- Seals the small service cover on the foot of an outdoor camera head against rain and dust, IP54.
- Cover: flat aluminium, 38 × 32 × 1.5, corner radius 4, with four M3 button-head screws on 26 × 20 about its centre.
- Seat: a milled aluminium flat with a 14 mm opening on the same centre.
- The cover sits 0.8 above the seat when the screws are tight.
- It is opened now and then by a mechanic in the yard, and must seal again afterwards. Sun, frost and washing water reach its edge.
- 100 a year, plus spares.

Four small screws and a thin cover can't press hard, so the seal must be soft and flat. I choose soft EPDM sheet, which stands sun and frost. It is 1 mm thick as cut and squeezed to 0.8, a fifth of its thickness, so it springs back when the cover is opened.

The outline copies the cover, 38 × 32 with corner radii of 4. No rubber sticks out until the screws are tightened, and the mechanic sees at once how it lies. Rubber keeps its volume: the 170 mm³ pressed out of its thickness go to 196 mm of edge, 0.8 high, so it then bulges about 1 past the cover. That does no harm and needs no trimming. The screw holes are 3.4, so the screws also hold it in place.

The middle opening is 20, not 14. That keeps the rubber 3 back from the hole's edge as cut and about 2 when it has spread, and still leaves 4.7 between opening and screw holes and 6 to the nearest outer edge. Laser cutting needs no die, which suits 100 a year.

The model, in CadQuery:

```python
"""Service gasket."""

import cadquery as cq

SEAL_FREE = 1
SERVICE_COVER = (38, 32, 1.5)
SERVICE_PITCH = (26, 20)
CLEAR = {3: 3.4, 4: 4.5, 5: 5.5, 6: 6.6, 8: 9, 10: 11}

size = SERVICE_COVER
radius = 4
t = SEAL_FREE
opening = 20

result = (
    cq.Workplane("XY")
    .box(*size[:2], t, centered=(True, True, False))
    .edges("|Z")
    .fillet(radius)
    .faces(">Z")
    .workplane(origin=(0, 0, 0))
    .rarray(*SERVICE_PITCH, 2, 2)
    .hole(CLEAR[3])
    .faces(">Z")
    .workplane(origin=(0, 0, 0))
    .hole(opening)
)
```
